Robot mowers charge through two metal blades on the nose deck. This part holds one blade in the deck and insulates it. x = 0 is the blade's middle plane, y = 0 the middle of the deck opening, positive to the rear; z counts from the chassis datum.

- Blade: brass, 2 mm thick, y −11 to 11, top at z 175, with a raked front edge. A solder tail reaches down to z 129. Three 2 mm holes at (y, z) = (−6, 151.9), (0, 156.4), (6, 160.9).
- Deck opening: 11.9 x 31.5 mm at z 138, corner radius 4.7, narrowing upward by 0.6° a side. The deck rises to the rear at about 37° across it.
- Under the deck: two bosses ending at z 143, at x ±11.5, y 4, with 2.3 mm pilot holes.
- Load: docking pushes the blade rearwards with up to 43 N.
- Rain and mud; 21 V, 2.5 A.
- 60,000 a year.

The blade must neither work loose nor let water run down beside it, so the holder is moulded round it. Polycarbonate insulates and is tough enough for knocks.

The plastic flows through the blade's three holes and forms pegs there. If they alone took the 43 N, in double shear, the push itself would give 43 / (6 x 3.14) = 2.3 MPa. It also tips the blade: at the blade's top, 18.6 mm above the middle peg, its moment is 43 x 18.6 = 800 Nmm, which puts 800 / (2 x 7.5) = 53 N on each outer peg, 7.5 mm from the middle one. Together with its third of the push, at an angle to that, the rear peg would bear 63 N, or 63 / (2 x 3.14) = 10 MPa. Polycarbonate yields in shear at about 35 MPa, so the pegs hold.

The body is 11.4 x 31 mm at its foot, which leaves about 0.25 mm all round in the opening. Its roof slopes with the deck and is 3.2 mm thick, measured upright, so that it encloses the pegs. Below the roof the body is hollow with 1.6 mm walls. This avoids a thick lump that would sink, and leaves the solder tail free for its lead.

Two ears, 3 mm thick with 3.3 mm holes, lie against the bosses from below. A push from above thus goes into the screws, and a pull upward into the deck.

The part in CadQuery (millimetres):

```python
"""Contact holder."""

import cadquery as cq

WALL = 3
DRAFT = 1
PIN_DRAFT = 0.6
SMALL_CLEAR = 3.3
CONTACT_T = 2
CONTACT = [(-11, 143), (-11, 153), (6, 175), (11, 175), (11, 129), (2, 129), (2, 143)]  # y, z
HOLDER_W, HOLDER_L, HOLDER_TOP, HOLDER_SEAT, HOLDER_EAR = 11.4, 31, (146.5, 169.5), 143, (11.5, 4)
HOLDER_ROOF, HOLDER_SLOPE = 3.2, (HOLDER_TOP[1] - HOLDER_TOP[0]) / HOLDER_L  # the roof's thickness is measured upright
CONTACT_KEYS = [(y, (sum(HOLDER_TOP) - HOLDER_ROOF) / 2 + y * HOLDER_SLOPE) for y in (-6, 0, 6)]  # the holder's roof is moulded through these holes
CONTACT_KEY_D = 2


def block(width, length, radius, z0, z1, y=0, draft=DRAFT):
    """A body on a rounded oblong, which narrows from z0 toward z1 by its draft."""
    plan = cq.Sketch().rect(width, length).vertices().fillet(radius)
    return cq.Workplane("XY", origin=(0, y, z0)).placeSketch(plan).extrude(z1 - z0, taper=draft)


def roof(less):
    """The space under the sloping roof, lowered by less."""
    low, high = HOLDER_TOP
    return (
        cq.Workplane("YZ")
        .polyline([(-20, low - less - 4.5 * HOLDER_SLOPE), (20, high - less + 4.5 * HOLDER_SLOPE), (20, 130), (-20, 130)])
        .close()
        .extrude(10, both=True)
    )


def make_charging_contact():
    keys = cq.Workplane("YZ").pushPoints(CONTACT_KEYS).circle(CONTACT_KEY_D / 2).extrude(CONTACT_T, both=True)
    return cq.Workplane("YZ").polyline(CONTACT).close().extrude(CONTACT_T / 2, both=True).cut(keys)


base = HOLDER_SEAT - WALL
radius = HOLDER_W / 2 - 1.2
inset = 1.6

body = block(HOLDER_W, HOLDER_L, radius, base, 180, draft=PIN_DRAFT).intersect(roof(0))
ears = block(2 * HOLDER_EAR[0] + 8, 9, 3.5, base, HOLDER_SEAT, y=HOLDER_EAR[1])
cavity = block(
    HOLDER_W - 2 * inset, HOLDER_L - 2 * inset, radius - inset, base, 180, draft=PIN_DRAFT
).intersect(roof(HOLDER_ROOF))
screw_holes = (
    cq.Workplane("XY", origin=(0, 0, 135))
    .pushPoints([(side * HOLDER_EAR[0], HOLDER_EAR[1]) for side in (-1, 1)])
    .circle(SMALL_CLEAR / 2)
    .extrude(10)
)

result = body.union(ears).cut(cavity).cut(screw_holes).cut(make_charging_contact())
```
